The roof of a small drone's body is open at the front, so that the navigation boards can be reached. This part closes it.

Datum in mm: z = 0 at the body's seam, x = 0 in the middle, nose toward -y.

- Opening in the upper shell: 58.3 wide from y = 3.15 to y = -75.85, then the body's full 88 width down to the seam, as far as the nose panel, which starts at y = -89.65 and is fitted after this part. The opening's corners are rounded, to a radius of 10.15 at the rear and 12.85 where it widens.
- Outer surface flush with the shell, whose top is at z = 13.5 and whose underside is at z = 11.5.
- The shell offers a ledge along each side (y = -50 to -10, in to x = ±27.2, top at z = 12.5) and two pockets under the opening's rear edge at x = ±14, 10.4 wide, back to y = 6.2 and up to z = 12.5.
- Two 2 mm screws arrive from below at (±33, -79) and also hold the nose panel's lugs, whose tops are at z = 0.
- A satellite aerial, 25 square, lies under it with its top at z = 10.5. It must see the sky.
- The battery lies under its rear part, from y = -36.5 rearward, with its top at z = 11.
- Handling loads only. No paint. 100,000 a year.

The aerial rules out metal and carbon, and the ban on paint asks for a plastic that looks right from the mould: black PC-ABS.

The wall is 2 mm, like the roof around it, which leaves 1 mm over the aerial and 0.5 mm over the battery. A gap of 0.3 mm round the opening lets it drop in.

Only the front is screwed. Two tongues, 10 mm wide and 1 mm thick, reach 2.85 mm under the opening's rear edge. The long sides are halved in thickness where they rest on the ledges, so the surface stays flush and a finger can't push the edge down. These half laps are 3.5 mm longer than the ledges at each end, because the cover slides 3.3 mm rearward on fitting.

At the front, two drafted bosses come down to z = 0 and clamp the nose panel's lugs. Their pilot holes are 1.6 mm wide and 10.5 mm deep, for thread-forming screws, so no inserts are needed. Holes of 8 mm would take the screws, but they would end 2.5 mm below the ceiling, which is at z = 10.5 there. That would leave a solid lump about 4.5 mm thick where the wall has 2 mm, and it would show as a sink mark on the unpainted top. So the holes go up to the ceiling, which leaves the wall's 2 mm over them and about 1.5 mm of boss round them.

The model, in FreeCAD:

```python
"""Top cover."""

import math
import FreeCAD as App
import Part
from FreeCAD import Vector

WALL = 2
MID_WALL = 1.05
DRAFT = 2
GAP = 0.15  # taken off the cover's outline and added to the opening's, so 0.3 between them
HULL_HALF, HULL_TOP, HULL_BOTTOM = 44, 13.5, -22
HULL_TOP_R, HULL_BOTTOM_R = 13.5, 17
HULL_FRONT, HULL_REAR = -71, 80  # the straight part
NOSE_LONG, END_R = 26, 12.5
NOSE_DROP = 1
NOSE_SEAM = -89.5
COVER_HALF, COVER_REAR, COVER_FRONT = 29, 3, -76
TONGUE_X, TONGUE_WIDE, TONGUE_LONG = 14, 10, 3
COVER_SLIDE = TONGUE_LONG + 0.3
LEDGE_Y, LEDGE_WIDE, LEDGE_LONG = -30, 1.8, 40  # half laps that carry the top cover
BOSS_D = 4.5
PILOT_D = 1.6
NOSE_SCREWS = [(-33, -79), (33, -79)]


def tan(degrees):
    return math.tan(math.radians(degrees))


def polar(radius, degrees):
    return radius * math.cos(math.radians(degrees)), radius * math.sin(math.radians(degrees))


def line(start, end):
    return Part.LineSegment(start, end).toShape()


def arc(start, middle, end):
    return Part.Arc(start, middle, end).toShape()


def pad(wide, long, root, tip, x, y):
    """A block or pocket, wide by long about (x, y), from the level `root` up to the level `tip`."""
    return Part.makeBox(wide, long, tip - root, Vector(x - wide / 2, y - long / 2, root))


def hull_section(y, inset, drop=0.0):
    half, top, low = HULL_HALF - inset, HULL_TOP - inset, HULL_BOTTOM + inset

    def bend(r, z, way):
        """Three points of a rounded corner about the level z, from the drafted side to the flat."""
        x = half - r / math.cos(math.radians(DRAFT)) - abs(z) * tan(DRAFT)
        turns = [polar(r, angle) for angle in (DRAFT, 45 + DRAFT / 2, 90)]
        return [(x + c, z + way * s) for c, s in turns]

    top_r, bottom_r = HULL_TOP_R - inset, HULL_BOTTOM_R - inset
    outline = bend(bottom_r, low + bottom_r, -1)[::-1] + [(half, 0)] + bend(top_r, top - top_r, 1)
    right = [Vector(x, y, z - drop) for x, z in outline]
    left = [Vector(-x, y, z - drop) for x, z in outline[::-1]]
    edges = []
    for p, following in ((right, left), (left, right)):
        edges += [arc(*p[:3]), line(p[2], p[3]), line(p[3], p[4]), arc(*p[4:]), line(p[6], following[0])]
    return Part.Wire(edges)


def hull_nose(inset):
    """The pillow that closes the hull at the nose."""
    turns = [polar(1, angle) for angle in range(0, 91, 15)]
    sections = [hull_section(HULL_FRONT - (NOSE_LONG - inset) * s, END_R - (END_R - inset) * c, NOSE_DROP * s * s) for c, s in turns]
    return Part.makeLoft(sections, True, False, False, 8)


def hull(inset):
    body = Part.Face(hull_section(HULL_FRONT, inset)).extrude(Vector(0, HULL_REAR - HULL_FRONT, 0))
    return body.fuse(hull_nose(inset))


def beyond_nose():
    """What lies before the seam of the nose panel."""
    reach = HULL_HALF + 1
    y, lean = NOSE_SEAM, reach * tan(0.6)
    corners = [(y - lean, -reach), (y + lean, reach), (y - reach, reach), (y - reach, -reach)]
    outline = Part.makePolygon([Vector(-reach, *corner) for corner in corners + corners[:1]])
    return Part.Face(outline).extrude(Vector(2 * reach, 0, 0))


def cover_plan(grow):
    wide, half = HULL_HALF + 2, COVER_HALF + grow
    nose, front, rear = NOSE_SEAM - 5, COVER_FRONT + grow, COVER_REAR + grow
    inner_r, outer_r = 13 - grow, 10 + grow
    inner, outer = inner_r * (1 - math.sqrt(0.5)), outer_r * (1 - math.sqrt(0.5))
    right = [
        Vector(wide, nose, 0),
        Vector(wide, front, 0),
        Vector(half + inner_r, front, 0),
        Vector(half + inner, front + inner, 0),
        Vector(half, front + inner_r, 0),
        Vector(half, rear - outer_r, 0),
        Vector(half - outer, rear - outer, 0),
        Vector(half - outer_r, rear, 0),
    ]
    left = [Vector(-p.x, p.y, 0) for p in right[::-1]]
    edges = [
        line(right[0], right[1]),
        line(right[1], right[2]),
        arc(*right[2:5]),
        line(right[4], right[5]),
        arc(*right[5:]),
        line(right[7], left[0]),
        arc(*left[:3]),
        line(left[2], left[3]),
        arc(*left[3:6]),
        line(left[5], left[6]),
        line(left[6], left[7]),
        line(left[7], right[0]),
    ]
    return Part.Face(Part.Wire(edges))


def roof():
    """The wall from which the top cover is cut."""
    return hull(0).cut(hull(WALL)).cut(beyond_nose())


def roof_posts(spots):
    """Drafted screw bosses that hang from the roof down to the seam."""
    tip_r = BOSS_D / 2 + HULL_TOP * tan(0.7)
    inside = hull(MID_WALL)
    return [Part.makeCone(BOSS_D / 2, tip_r, HULL_TOP, Vector(x, y, 0)).common(inside) for x, y in spots]


def ledges(grow=0.0, slide=0.0):
    x = (2 * COVER_HALF - LEDGE_WIDE + 0.5) / 2
    wide, long = LEDGE_WIDE + 0.5 + 2 * grow, LEDGE_LONG + 2 * (grow + slide)
    return [pad(wide, long, HULL_TOP - WALL, HULL_TOP - WALL / 2, side * x, LEDGE_Y) for side in (-1, 1)]


ceiling = HULL_TOP - WALL
cover = roof().common(cover_plan(-GAP).extrude(Vector(0, 0, HULL_TOP + 1)))
for x in (-TONGUE_X, TONGUE_X):
    cover = cover.fuse(pad(TONGUE_WIDE, 2 * TONGUE_LONG, ceiling, ceiling + WALL / 2, x, COVER_REAR))
for lap in ledges(0.2, COVER_SLIDE):
    cover = cover.cut(lap)
for post in roof_posts(NOSE_SCREWS):
    cover = cover.fuse(post)
for x, y in NOSE_SCREWS:
    cover = cover.cut(Part.makeCylinder(PILOT_D / 2, 10.5, Vector(x, y, 0)))  # up to the ceiling there, so that no solid lump sinks the top

result = cover.removeSplitter()
Part.show(result)
```
